- Holds the far end of a slide-in battery in a site cart; the near end is clamped by another piece.
- The 9 kg pack slides along a flat tray and has a ledge at its foot: 12 mm long, 12 mm high, 150 mm wide, with a 2 mm chamfer along the top edge of its end.
- Datum: the ledge's end, on the tray, at mid-width.
- Two M6 screws pass through tray and frame, 20 mm beyond the datum and 60 mm to each side. The tray ends 32 mm beyond it.
- The ledge must slide home without force, then be kept from lifting and from moving further.
- Allow 3 g on steps: about 130 N upward at this end.
- Dirt and spray.
- 50 a year.

The stop has to do two things: end the pack's travel and hold its ledge down. A Z-shaped strip does both. I cut it from 2 mm S235, fold it twice and powder coat it.

The upright web bears on the ledge's end over the full 150 mm. From its top a lip reaches 10 mm over the ledge, 2 mm short of the pack's body. Its underside lies 12.5 mm above the tray, so the 12 mm ledge slides in with 0.5 mm to spare. The foot runs 32 mm outward to the tray's edge and has two 6.6 mm holes.

Lifting loads are light: 130 N at the lip's end, 30 mm from the screws, gives 3,900 / 91 = 43 MPa in the foot, across its holes. The two bends lie close together, only 14.5 mm over all, so the shop folds them on a narrow die.

The part in FreeCAD (millimetres):

```python
"""Battery stop. The pack's left ledge slides under it freely."""

import math
import FreeCAD as App
import Part
from FreeCAD import Vector

CLEAR = {3: 3.4, 4: 4.5, 5: 5.5, 6: 6.6, 8: 9}  # clearance holes, ISO 273
FRAME_X = 220
BATTERY_SIZE = (400, 180, 105)
BATTERY_T = 2
KEEPER_BOLTS = (-60, 60)
LEDGE = 12
KEEPER_W = 150


def line(start, end):
    """Straight edge between two (x, z) points of the section."""
    y = -KEEPER_W / 2
    return Part.LineSegment(Vector(start[0], y, start[1]), Vector(end[0], y, end[1])).toShape()


def bend(centre, r, start, end):
    """Arc of the section round an (x, z) centre, between two angles from +x towards +z."""
    angles = [math.radians(a) for a in (start, (start + end) / 2, end)]
    points = [Vector(centre[0] + r * math.cos(a), -KEEPER_W / 2, centre[1] + r * math.sin(a)) for a in angles]
    return Part.Arc(*points).toShape()


gap = 0.5

bolt, lip = FRAME_X - BATTERY_SIZE[0] / 2, LEDGE + gap
t = BATTERY_T
inside, outside = t, 2 * t  # bend radii
upper = (-inside, lip - inside)  # bend centres
lower = (outside, outside)
tip, end = 2 - LEDGE, bolt + 12

section = Part.Wire([
    line((tip, lip), (upper[0], lip)),
    bend(upper, inside, 90, 0),
    line((0, upper[1]), (0, lower[1])),
    bend(lower, outside, 180, 270),
    line((lower[0], 0), (end, 0)),
    line((end, 0), (end, t)),
    line((end, t), (lower[0], t)),
    bend(lower, inside, 270, 180),
    line((t, lower[1]), (t, upper[1])),
    bend(upper, outside, 0, 90),
    line((upper[0], lip + t), (tip, lip + t)),
    line((tip, lip + t), (tip, lip)),
])
hook = Part.Face(section).extrude(Vector(0, KEEPER_W, 0))
for y in KEEPER_BOLTS:
    hook = hook.cut(Part.makeCylinder(CLEAR[6] / 2, t + 2, Vector(bolt, y, -1)))

result = hook
Part.show(result)
```
